This shaft carries a toy quadcopter's propeller and is driven by a moulded gear wheel at its lower end, at up to 6,400 rpm and 7 mN·m. With z measured along it from the body's seam, it runs in two bronze bushes of 2 mm bore, at z = -2.8 to 0.2 and 11.2 to 14.2; the wheel's 3 mm long hub is pressed on from below, with its top at z = -3.5, and the propeller's hub stands at z = 15 and is held by a 1.2 mm cross screw at z = 27.4, whose holes must line up by themselves. It goes in from above, must not drop out when the propeller is off, and takes 7.5 N sideways at the blades, 30 mm above the seam, in a crash; 400,000 a year are needed.

The shaft needs a shoulder that lies on the upper bush, so that it can't drop. Turning a 3.2 mm collar from bar would cut away over 60% of the metal along the journal. At 400,000 a year I head the collar from stainless wire instead, 0.8 mm thick, and the propeller stands on its upper face.

The journal is ground to 1.96 mm, for 0.04 mm of clearance in the bushes. In a crash the lever from the upper bush to the blades is 15.8 mm, so 7.5 N makes 119 N·mm and 160 MPa, which even soft 304 bears.

The lower end steps down to 1.7 mm and is knurled to grip the wheel. The step lets the knurl pass through both bushes from above. A flat near the top, 0.68 mm from the axis, turns the hub into line with the 1.3 mm cross hole. That hole sits 1.9 mm from the end, where little bending is left.

The model, in build123d:

```python
"""Rotor shaft."""

import math
from build123d import *

DRAFT = 1
DECK_Z = -2.6
TUBE_TOP = 14
BUSH_PROUD = 0.2
WASHER, END_PLAY = 0.3, 0.4  # ISO 7089 M2
HUB_TOP = DECK_Z - BUSH_PROUD - WASHER - END_PLAY
SHAFT_D, SHAFT_SEAT_D, SHAFT_Z, SHAFT_TOP, SHAFT_HOLE = 1.96, 1.7, -6.5, 29.3, 1.3  # the seat's knurl passes through the bushes
SHAFT_COLLAR_D, SHAFT_COLLAR, SHAFT_COLLAR_Z = 3.2, 0.8, TUBE_TOP + BUSH_PROUD  # lies on the upper bush and carries the propeller
SHAFT_FLAT, SHAFT_FLAT_Z = 0.68, 25.4  # from the axis; it turns the hub until the cross holes are in line
HUB_Z = SHAFT_COLLAR_Z + SHAFT_COLLAR
CROSS_Z = 27.4


def slab(length, width, base, tip, draft=DRAFT, at=(0, 0)):
    """A drafted rib or block along z, which has this length and width at its tip."""
    grow = 2 * abs(tip - base) * math.tan(math.radians(draft))
    return Solid.make_loft([Wire.make_rect(length + g, width + g, Plane(origin=(*at, z))) for z, g in ((base, grow), (tip, 0))], ruled=True)


def shaft_profile(stock=0):
    """Radius and height, from the lower end's middle round to the upper one's. stock: what is left on the journal and stem for grinding."""
    collar, seat, journal = SHAFT_COLLAR_D / 2, SHAFT_SEAT_D / 2, SHAFT_D / 2 + stock
    return [(0, SHAFT_Z), (seat - 0.2, SHAFT_Z), (seat, SHAFT_Z + 0.3), (seat, HUB_TOP - 0.15), (journal, HUB_TOP), (journal, SHAFT_COLLAR_Z), (collar, SHAFT_COLLAR_Z),
            (collar, HUB_Z), (journal, HUB_Z), (journal, SHAFT_TOP - 0.3), (journal - 0.2, SHAFT_TOP), (0, SHAFT_TOP)]


def shaft_flat(y, z):
    """What lies beyond the flat, from z upward."""
    return slab(2 * SHAFT_D, SHAFT_D, z, SHAFT_TOP + 1, 0, (0, y + SHAFT_D / 2))


with BuildPart() as shaft:
    with BuildSketch(Plane.XZ):
        Polygon(*shaft_profile(), align=None)
    revolve(axis=Axis.Z)
    add(shaft_flat(SHAFT_FLAT, SHAFT_FLAT_Z), mode=Mode.SUBTRACT)
    with Locations((0, 0, CROSS_Z)):
        Cylinder(SHAFT_HOLE / 2, 2 * SHAFT_D, rotation=(90, 0, 0), mode=Mode.SUBTRACT)

result = shaft.part
```
